The door leaves of a robot cell hang on lift-off hinges whose pins reach 30 mm into their sockets, so a shut leaf could be lifted out from outside and the guard defeated. A shut leaf's top is 30 deep, flush in front with a roof rail 50 deep that lies 35 above it, and the leaf must rise freely once it has swung open. Something in that gap has to stop a person lifting with 500 N, and keep clear of the leaf in normal use. Six doors a cell make 120 pieces a year, washed daily.

A block under the rail is enough, because the leaf is below it only when shut. Opened, the leaf has swung out from under it and lifts off as before.

The block is 32 high in a gap of 35. The leaf can rise 3 mm, a tenth of the pin's 30, and it doesn't rub when it swings.

I saw it from 304 flat bar, 40 x 10, and weld it to the rail. The 10 mm thickness fits well within the leaf's 30 mm top, and the 40 mm length spreads the push. 500 N on 400 mm² is only 1.3 MPa. A sawn length needs no holes and no further machining.

The part in build123d (millimetres):

```python
"""Lift stop."""

from build123d import *

CELL_H = 2240
BEAM_H = 120
ROOF_Z = CELL_H - BEAM_H
DOOR_Z = 150
DOOR_H = 1935
LIFT_STOP, LIFT_GAP = (40, 10), 3  # over each shut leaf, so that it comes off its hinges only when open
LIFT_STOP_H = ROOF_Z - DOOR_Z - DOOR_H - LIFT_GAP
x0 = -LIFT_STOP[0] / 2
y0 = -LIFT_STOP[1] / 2
x1 = LIFT_STOP[0] / 2
y1 = LIFT_STOP[1] / 2
z0 = 0
z1 = LIFT_STOP_H
r = 0

with BuildPart() as part:
    with BuildSketch(Plane.XY.offset(z0)), Locations(((x0 + x1) / 2, (y0 + y1) / 2)):
        RectangleRounded(abs(x1 - x0), abs(y1 - y0), r) if r else Rectangle(abs(x1 - x0), abs(y1 - y0))
    extrude(amount=z1 - z0)

result = part.part
```
